Six air hoses, two of 3 mm and four of 2 mm, pass through a robot's hollow wrist to its tool, and twist by up to a full turn each way. They need a smooth passage through the gear shaft round them, whose 14 mm bore runs from x = 18 to 63 and turns at up to 5000 rpm. With x forward from the wrist's pitch axis, the only support is a wall from −31 to −24, counterbored 1.5 mm deep from behind and bored to suit. A bush grips 4 mm of the rear end and sits in that counterbore. In front, the turning tool flange has a 15 mm bore from 64 to 69. Yearly need: 12.

Space across the shaft is the limit, so the wall has to be thin. Stainless tube of 12 mm outside with a 0.5 mm wall leaves 1 mm of running gap in the 14 mm bore and an 11 mm passage. The six hoses fill 27 of its 95 mm², which leaves them free to twist.

Its length is 100 mm, from −33.5 to 66.5. The rear end gives the bush its full 4 mm from the bottom of the counterbore. The front end reaches 2.5 mm into the flange's bore, so hoses pass from tube to flange without seeing the shaft's edge.

Only 5.5 mm of wall grips it. With 0.1 mm of play the front could lean by 1.6 mm and rub, so it must be centred on a shim while the retaining compound sets. The tube is plain and sawn to length. The hoses twist over its front end, where no bush covers the edge: a sawn edge there would cut them. So both ends are deburred and their inner edges rounded to 0.3 mm before the tube is fitted, which leaves 0.2 mm of the wall flat. The bush covers the rear edge, which is rounded only so that the tube can go in either way round.

The model, in CadQuery:

```python
"""J6 guide tube. It stands on its rear end: z = 0 here is x = -33.5 in the wrist, and z points forward."""

import cadquery as cq

d, wall, length = 12, 0.5, 100  # outside, wall, length
EDGE_ROUND = 0.3  # of the inner edges, which the hoses twist over; both ends are deburred

tube = (
    cq.Workplane("XY")
    .circle(d / 2)
    .circle(d / 2 - wall)
    .extrude(length)
    .edges(cq.selectors.RadiusNthSelector(0))  # the bore's two rims
    .fillet(EDGE_ROUND)
)

result = tube
```
